The rear end of a motor winding, with its circuit board, sits inside a bare metal cover. Something must keep the two apart. Heights are from the stator stack's end, where the cover also begins.

- The cover's room is an octagon 39.1 mm from axis to flats, with R3 corners. It is 15 mm deep and closes in by 2°. A round boss in its middle grows from 25.4 to 25.9 mm radius.
- The board is an octagon 37.3 mm to its flats, from 8.2 to 9.8 mm high. Soldered wire ends reach 10.6 mm and plastic pegs 11.6 mm.
- Under the board, a plastic wall round the winding stands on the stack, 8.2 mm high. It is an octagon 37.8 mm to its flats at the foot, with R2 corners, and closes in by 2°.
- A tab of the board, 12 mm wide with R1.5 fillets at its root, passes out through one side.
- The metal cover must close on the stack, not on this piece.
- Up to 80 V, near a winding at 115 °C.
- 50,000 a year.

The space left round the board is narrow, so this is a thin moulded shell, 0.9 mm thick, in PA6-GF30 for the heat. It follows the cover's octagon with 0.2 mm of play a side and the same 2° of draft, which leaves 0.2 mm to the winding's plastic wall inside it. At 14.7 mm high it keeps 0.3 mm of end play, so the metal faces meet first and the cup is simply trapped.

Its floor is open in the middle for the boss, with a 53 mm bore. A lip 2.6 mm high round that bore stiffens the floor and shields the foot of the boss. The pegs stay 0.5 mm clear of the lip.

A notch 15.4 mm wide at the rim lets the board's tab out with its root fillets. It is open to the rim, so the cup slides straight on over the soldered board and the mould needs no side core.

The part in CadQuery (millimetres):

```python
"""Insulating cup."""

import math
import cadquery as cq

REAR_LENGTH = 18
POLES = 8
DRAFT = 1  # degrees, on the lip's bore
CORE_DRAFT = 2  # degrees, on the walls, inside and out, and the notch
COVER_WALL = 3
ROOM = 39.1  # axis to the flats of the winding room
ROOM_CORNER = 3
ROOM_FILLET = 0.8
PASSAGE_FLOOR = 4.5
TAB_WIDTH = 12
TAB_RADIUS = 1.5
CUP_WALL = 0.9
CUP_PLAY, CUP_END_PLAY = 0.2, 0.3
CUP_BORE, CUP_LIP = 53, 2.6
POLE_ANGLE = 360 / POLES
CUP_HEIGHT = REAR_LENGTH - COVER_WALL - CUP_END_PLAY


def tan(degrees):
    return math.tan(math.radians(degrees))


def octagon(flats, corner):
    """An octagon with a side behind each pole; flats is the distance from the axis."""
    radius = (flats - corner) / math.cos(math.radians(POLE_ANGLE / 2))
    angles = [math.radians((i + 0.5) * POLE_ANGLE) for i in range(POLES)]
    return (
        cq.Workplane("XY")
        .polyline([(radius * math.cos(a), radius * math.sin(a)) for a in angles])
        .close()
        .offset2D(corner, "arc")
    )


def cup_skin(inset=0.0):
    """The cup's outside, or with an inset its inside; the rim is z = 0, and the floor lies toward +z."""
    return (
        octagon(ROOM - CUP_PLAY - inset, ROOM_CORNER - inset)
        .extrude(CUP_HEIGHT - inset, taper=CORE_DRAFT)
        .faces(">Z")
        .edges()
        .fillet(1.5 * CUP_WALL - inset)
    )


bore, foot = CUP_BORE / 2, CUP_HEIGHT - CUP_LIP

# inner lip
lip = cq.Solid.makeCone(
    bore + CUP_WALL,
    bore + CUP_WALL + CUP_LIP * tan(CORE_DRAFT),
    CUP_LIP - CUP_WALL / 2,
    pnt=cq.Vector(0, 0, foot),
)
lip_bore = cq.Solid.makeCone(bore, bore + CUP_LIP * tan(DRAFT), CUP_LIP, pnt=cq.Vector(0, 0, foot))

# way out for the board's tab
notch_width = TAB_WIDTH + 2 * (TAB_RADIUS + CUP_PLAY)
notch_height = REAR_LENGTH - PASSAGE_FLOOR
notch_top = notch_width - 2 * notch_height * tan(CORE_DRAFT)
notch = (
    cq.Workplane("XZ", origin=(0, ROOM - 2, 0))
    .polyline(
        [
            (-notch_width / 2, 0),
            (notch_width / 2, 0),
            (notch_top / 2, notch_height),
            (-notch_top / 2, notch_height),
        ]
    )
    .close()
    .extrude(-3)
    .edges("|Y")
    .edges(">Z")
    .fillet(ROOM_FILLET)
)

result = cup_skin().cut(cup_skin(CUP_WALL)).union(cq.Workplane(obj=lip)).cut(cq.Workplane(obj=lip_bore)).cut(notch)
```
